Job: hold a drone's propeller on a motor that turns clockwise, seen from above.

The propeller is driven by flats, so this part only clamps. It bears on a steel washer, 12 mm outside and 6.4 mm inside. Through the washer stands an aluminium stud with a left-hand M6 x 1 thread, 8.4 mm high. A nylon pellet, 2.5 mm across, is set in the stud with its middle 4.9 mm above the washer; the thread has to run over it and be held by it.

Lift pulls with up to 8 N, at up to 10,200 rpm, so it must run true. A fire crew changes propellers outdoors and should need no special spanner. Three of the drone's six motors turn the other way, and their nuts, of the same shape and finish, have a right-hand thread. Nothing stands above it. 9,000 a year.

Something that spins at 10,200 rpm should be round, so I turn the nut from 6061-T6 bar as a bullet, 12 mm across to match the washer and 18 mm high. It has no hexagon. A 2 mm cross-hole at 14.5 mm takes a thin rod or a 1.5 mm hex key as a tommy bar.

The thread is 10 mm deep, so the 8.4 mm stud never reaches its end and the nut always seats on the washer. It covers the pellet fully, which then locks it.

The thread is left-handed like the stud. When the motor starts clockwise, the nut lags behind, and with this hand that tightens it. The core drill's point ends at 12.5 mm, which leaves 1 mm of metal under the cross-hole.

Without a mark, nothing would tell this nut from the right-hand ones: the crew could force it on to the wrong stud and spoil both threads, or turn it the wrong way to undo it. So I turn a groove round it as the sign of the left-hand thread, 1 mm wide and 0.5 mm deep, with its middle 3 mm above the washer. That leaves 2.5 mm of metal round the thread. A nut with a groove is undone clockwise; the right-hand nuts have none.

The groove can't show which studs the nut fits. I ask the designer of the motor's bell, which carries the stud, for a groove of the same size round the bells of the three clockwise motors, 6 mm below the propeller's seat. Without it, a bare stud shows its hand only by the lean of its thread.

The part in FreeCAD (millimetres):

```python
"""Spinner nut CW."""

import math
import FreeCAD as App
import Part
from FreeCAD import Vector

STUD_D = 6
SPINNER_D, SPINNER_H, SPINNER_THREAD, SPINNER_DRILLED, TOMMY_D, TOMMY_Z = 12, 18, 10, 11.6, 2, 14.5
GROOVE_W, GROOVE_DEPTH, GROOVE_Z = 1, 0.5, 3  # the sign of the left-hand thread


def spinner_flank():
    """The bullet's outline from its rim to its tip."""
    start, end = Vector(SPINNER_D / 2, 0, 2), Vector(1.5, 0, SPINNER_H)
    run, rise = start.x - end.x, end.z - start.z
    radius = (run**2 + rise**2) / (2 * run)  # upright where it leaves the rim
    half = math.asin(rise / radius) / 2
    middle = start + Vector(radius * (math.cos(half) - 1), 0, radius * math.sin(half))
    return [Part.LineSegment(Vector(SPINNER_D / 2, 0, 0), start).toShape(),
            Part.Arc(start, middle, end).toShape()]


core = (STUD_D - 1) / 2
inside = Part.makePolygon([
    Vector(1.5, 0, SPINNER_H),
    Vector(0, 0, SPINNER_H),
    Vector(0, 0, SPINNER_DRILLED + core * math.tan(math.radians(20))),
    Vector(core, 0, SPINNER_DRILLED),
    Vector(core, 0, SPINNER_THREAD),
    Vector(STUD_D / 2, 0, SPINNER_THREAD),
    Vector(STUD_D / 2, 0, 0),
    Vector(SPINNER_D / 2, 0, 0),
])
profile = Part.Face(Part.Wire(spinner_flank() + inside.Edges))
nut = profile.revolve(Vector(0, 0, 0), Vector(0, 0, 1), 360)

groove_base = Vector(0, 0, GROOVE_Z - GROOVE_W / 2)
groove = Part.makeCylinder(SPINNER_D / 2 + GROOVE_DEPTH, GROOVE_W, groove_base).cut(
    Part.makeCylinder(SPINNER_D / 2 - GROOVE_DEPTH, GROOVE_W, groove_base))
nut = nut.cut(groove)

tommy = Part.makeCylinder(TOMMY_D / 2, 2 * SPINNER_D, Vector(0, -SPINNER_D, TOMMY_Z), Vector(0, 1, 0))
nut = nut.cut(tommy)

result = nut
Part.show(result)
```
